The last pinion of a microscope's fine-focus reduction passes the full braking force through a turning hub. In mm, Z runs outward from the hub's inner face.

- Hub: brass, 5 thick, with a reamed 3.5 hole in which the pinion turns, greased.
- Inside the hub it meshes with a steel gear of 55 teeth, module 0.4, 20 degrees, profile shift -0.35. The axes are 13.2 apart, and the gear's teeth lie from Z -8.1 to -1.6.
- A fixed washer faces the pinion's end at Z -8.6. A flange of 9.8 radius, coaxial with the gear, lies beside it from Z -1.6 to -0.1.
- Outside the hub it carries the brass wheel that drives it, 3.5 thick with a 3.00 bore.
- Tooth force: 15 N normally, an estimated 31 N at most.
- 4,000 a year, for indoor use at 5 to 40 °C.

Gear, journal and wheel seat are one steel piece, because the torque from wheel to teeth passes through them. It is turned and hobbed from free-cutting steel, then blackened.

The 13.2 mm centre distance leaves 66 - 55 = 11 teeth. So few would be undercut at the root, and a profile shift of +0.35 practically avoids that. The teeth are 7.3 mm long and overlap the gear by 5.8 mm. With a form factor of 0.3, 31 N gives 31/(5.8 x 0.4 x 0.3) = 45 MPa. The tips clear the flange by 0.7 mm.

The journal starts right beside the teeth, which keeps the overhang short: 31 x 4.4 = 136 N mm, or 33 MPa in its 3.47 mm diameter. It is thinner than the tooth roots, so the hob runs out freely and the teeth form a shoulder. Between shoulder and wheel are 5.2 mm, which leaves the 5 mm hub 0.2 mm of end play. The wheel presses onto a 3.025 mm seat.

The model, in OpenSCAD:

```openscad
// Planet pinion. Passes the whole brake torque; its greased journal runs in the hub, next to the teeth.

$fn = 96;
eps = 0.01;

BACKLASH = 0.05;
FINE_MODULE = 0.4;
FINE_SMALL = 11;
FINE_SHIFT = 0.35;
HUB_T = 5;

PLANET_TEETH = [-7.4, -0.1];
WHEEL_T = 3.5;
PLANET_JOURNAL = 3.5;
WHEEL_BORE = 3;

seat = HUB_T + 0.1;

function polar(r, angle) = r * [cos(angle), sin(angle)];

// Centre of the circle through three points.
function centre(a, b, c) =
    let (u = b - a, v = c - a)
    a + [v.y * (u * u) - u.y * (v * v), u.x * (v * v) - v.x * (u * u)] / (2 * cross(u, v));

// Points of the arc from a through b to c, for arcs under half a turn.
function arc(a, b, c, steps = 12) =
    let (m = centre(a, b, c), p = a - m, q = c - m,
         start = atan2(p.y, p.x), sweep = atan2(cross(p, q), p * q))
    [for (i = [0 : steps]) m + polar(norm(p), start + sweep * i / steps)];

// A round boss, d across from z0 to z1.
module disc(d, z0, z1) {
    translate([0, 0, z0])
        cylinder(d = d, h = z1 - z0);
}

// Involute teeth of 20 degrees, the first on +x.
module teeth(module_size, count, z0, z1, shift = 0) {
    pitch = module_size * count / 2;
    base = pitch * cos(20);
    tip = pitch + module_size * (1 + shift);
    root = pitch - module_size * (1.25 - shift);

    function involute(r) =
        let (a = acos(min(1, base / r)))
        tan(a) * 180 / PI - a;
    function half(r) =
        (module_size * (PI / 2 + 2 * shift * tan(20)) - BACKLASH) / (2 * pitch) * 180 / PI
        + involute(pitch) - involute(r);
    function flank(side, turned, radii) =
        let (p = [for (r = radii) polar(r, turned + side * half(r))])
        arc(p[0], p[1], p[2]);

    middle = (root + tip) / 2;
    translate([0, 0, z0])
        linear_extrude(height = z1 - z0)
            polygon([
                for (k = [0 : count - 1])
                    let (turned = 360 * k / count)
                    each concat(
                        flank(-1, turned, [root, middle, tip]),
                        flank(1, turned, [tip, middle, root])
                    )
            ]);
}

union() {
    teeth(FINE_MODULE, FINE_SMALL, PLANET_TEETH[0], PLANET_TEETH[1], FINE_SHIFT);
    disc(PLANET_JOURNAL - 0.03, PLANET_TEETH[1] - eps, seat);
    disc(WHEEL_BORE + 0.025, seat - eps, seat + WHEEL_T);
}
```
